A circuit board lies in an open plastic box inside a boat's bow. The lid must keep drips and fingers off it, while every lead can still be unplugged.

Datum: the board's middle and its top face, which is level with the box's rim. x runs to starboard, y forward.

- Box rim: 117 x 87 mm outside, 2 mm thick.
- Screw bosses for 2.9 mm tapping screws at (36, 49), (-36, 49) and (16, -49).
- Signal plugs on both long sides at y -27, -18, -9, 11.5 and 23, and one at the fore edge at x 0.
- Power plugs at the aft edge: x -33, 0 and 33. The middle one is 16 mm wide.
- On top, two connector housings are stuck down at x ±36, 27 mm long, up to 29.4 mm wide. They are plugged by hand.

Damp air, no standing water. 2,000 a year.

I mould the lid in ABS with 2 mm walls, the same outline as the box's rim and 1 degree of draft. It is 18.4 mm high, which leaves 16.4 mm over the board. The top is flat and unbroken, so the two housings have a full face to stick to and drips can't fall through.

The leads leave through windows open at the bottom edge. The lid therefore lifts straight off with every plug in place, and the mould needs no side cores: its core shuts off the windows.

Each long side has one window for its five plugs, 8.5 mm high, since five small ones would leave thin teeth between them. The fore window is as high. The three aft ones are 11 mm high for the power plugs, the middle one 18 mm wide.

Three ears, 2 mm thick, take the screws outside the walls.

The part in build123d (millimetres):

```python
"""Box cover. x and y run from the board's middle, but z is counted from the boat's keels: the board's top face lies at z = 146.6 (BOX_JOINT)."""

import math
from build123d import *

SIDES = (-1, 1)  # port, starboard
DRAFT = 1
SCREW_HOLE = 3.3
BOARD = (110, 80)
BOARD_Z = 145
BOARD_T = 1.6
BOX_WALL = 2
BOX_GAP = 1.5
BOX_TOP = 165
BOX_EAR = (36, 49)
BOX_JOINT = BOARD_Z + BOARD_T
EDGE_PLUGS = {"fore lock": -27, "aft lock": -18, "release": -9, "module": 11.5, "lamps": 23}  # along each side of the board
MOTOR_PLUG_X = 33


def tan(degrees):
    return math.tan(math.radians(degrees))


def ring(points, radius=0, corners=None):
    """A closed outline through points, its corners rounded."""
    wire = Wire.make_polygon(points)
    if not radius:
        return wire
    chosen = [v for v in wire.vertices() if corners is None or any((Vector(v) - Vector(points[k])).length < 1e-6 for k in corners)]
    face = Face(wire)
    return face.fillet_2d(radius, [v for v in face.vertices() if any((Vector(v) - Vector(c)).length < 1e-6 for c in chosen)]).outer_wire()


def taper(*wires):
    return Solid.make_loft(list(wires), ruled=True)


def block(x0, x1, y0, y1, z0, z1, draft=DRAFT, radius=0, at=None):
    """A drafted block. Its sizes hold at z0 (or at), and it grows toward z1."""
    grown = lambda z: (z - (z0 if at is None else at)) * math.copysign(tan(1), z1 - z0) * draft
    x0, x1, y0, y1 = *sorted((x0, x1)), *sorted((y0, y1))
    return taper(*(ring([(x0 - g, y0 - g, z), (x1 + g, y0 - g, z), (x1 + g, y1 + g, z), (x0 - g, y1 + g, z)], radius and radius + g) for z in sorted((z0, z1)) for g in [grown(z)]))


def post(x, y, z0, z1, d, draft=DRAFT):
    """A round boss or pocket, d across at z0 and growing toward z1."""
    plane, length = Plane((x, y, z0), x_dir=(1, 0, 0), z_dir=(0, 0, z1 - z0)), abs(z1 - z0)
    return Solid.make_cone(d / 2, d / 2 + length * tan(draft), length, plane) if draft else Solid.make_cylinder(d / 2, length, plane)


def pin(x, y, z0, z1, d):
    return post(x, y, z0, z1, d, 0)


BOX_EARS = [(s * BOX_EAR[0], BOX_EAR[1]) for s in SIDES] + [(16, -BOX_EAR[1])]


def box_block(wall, z0, z1):
    x, y = (size / 2 + BOX_GAP + BOX_WALL - wall for size in BOARD)
    return block(-x, x, -y, y, z0, z1, radius=5 - wall, at=BOX_JOINT)


def ear(x, y, z0, z1):
    return block(x - 3.3, x + 3.3, y + math.copysign(3.3, y), y - math.copysign(6.5, y), z0, z1, radius=3.1)


def box_windows():
    top = BOX_JOINT + 11
    return [block(-70, 70, min(EDGE_PLUGS.values()) - 5, max(EDGE_PLUGS.values()) + 5, top - 2.5, BOX_JOINT - 1, 3), block(-12, 12, 30, 55, top - 2.5, BOX_JOINT - 1, 3),
            *(block(x - half, x + half, -55, -30, top, BOX_JOINT - 1, 3) for x, half in ((-MOTOR_PLUG_X, 6.5), (0, 9), (MOTOR_PLUG_X, 6.5)))]


with BuildPart() as cover:
    add([box_block(0, BOX_TOP, BOX_JOINT), *(ear(x, y, BOX_JOINT + 2, BOX_JOINT) for x, y in BOX_EARS)])
    add([box_block(BOX_WALL, BOX_TOP - BOX_WALL, BOX_JOINT - 1), *box_windows()], mode=Mode.SUBTRACT)
    add([pin(x, y, 140, 150, SCREW_HOLE) for x, y in BOX_EARS], mode=Mode.SUBTRACT)

result = cover.part
```
